- End plate on a robot's flipper: it holds the flipper on its shaft and keeps the belt from walking off outward.
- Datum is the flipper frame's outer face, outward positive.
- The shaft, 20 mm, ends at -4 inside the frame's 20.02 mm bore and has an M8 thread, 16 deep. Keys carry the torque.
- The frame has three M4 threads on a 60 circle, at 100°, 220° and 340° from the line to the flipper's tip.
- The belt's outer edge runs at -0.5. Round the axle its inner surface has a radius of 66.4 and its back 69.4; the plate must not stand above the back.
- This is the robot's widest point, and it scrapes along seats: at most 3 mm outward, with nothing to catch.
- Outdoors; 160 a year.

The plate needs to overlap the belt without standing above its back, so it is 138 mm across: radius 69, between 66.4 and 69.4.

Its thickness comes from the screws. A countersunk M4 head needs 2.48 mm, and the plate is 2.5, which leaves every head flush. The outer 9 mm of the face is stepped back by 0.5. Left square, the step's edge could catch on a seat, and the other edges' 0.4 lead-in needs faces over 0.88 mm beside it: the step has a lead-in of its own, 0.2.

An M8 countersunk head is 5 mm deep and would break through such a plate. A 19.96 mm spigot, 4 mm long, gives it the depth. The spigot also fills the frame's bore down to the shaft's end, so the M8 screw pulls the plate against the shaft and the frame can't slide off.

Torque goes through the keys, so 6061 is enough. Everything is round apart from the three holes: it is turned, then drilled and countersunk, and anodised against wear.

CAD program (CadQuery, mm):

```python
"""Flipper disc.

z runs outward from the robot's centre line, with the frame's outer face at 197.5; x points to the flipper's tip.
"""

import cadquery as cq

HALF_WIDTH = 200
DISC_D = 138
DISC_T = 2.5
DISC_PCD = 60
SHAFT_D = 20
SHAFT_END = 193.5
CLEAR = {2: 2.4, 2.5: 2.9, 3: 3.4, 4: 4.5, 5: 5.5, 6: 6.6, 8: 9}
PLAY = 0.04

FRAME_OUT = HALF_WIDTH - DISC_T

# its screw clamps it to the shaft's end
spigot = (
    cq.Workplane("XY", origin=(0, 0, SHAFT_END))
    .circle((SHAFT_D - PLAY) / 2)
    .extrude(FRAME_OUT - SHAFT_END)
    .faces("<Z").edges().chamfer(0.4)
)
disc = (
    cq.Workplane("XY", origin=(0, 0, FRAME_OUT))
    .circle(DISC_D / 2)
    .extrude(DISC_T - 0.5)
    .edges("%CIRCLE").chamfer(0.4)
)
step = (
    cq.Workplane("XY", origin=(0, 0, HALF_WIDTH - 0.5))
    .circle(120 / 2)
    .extrude(0.5)
    .faces(">Z").edges().chamfer(0.2)
)

result = (
    disc.union(spigot).union(step)
    .copyWorkplane(cq.Workplane("XY", origin=(0, 0, HALF_WIDTH)))
    .pushPoints([(0, 0)])
    .cskHole(CLEAR[8], 2 * 1.12 * 8, 90)
    .polarArray(DISC_PCD / 2, 100, 360, 3)
    .cskHole(CLEAR[4], 2 * 1.12 * 4, 90)
)
```
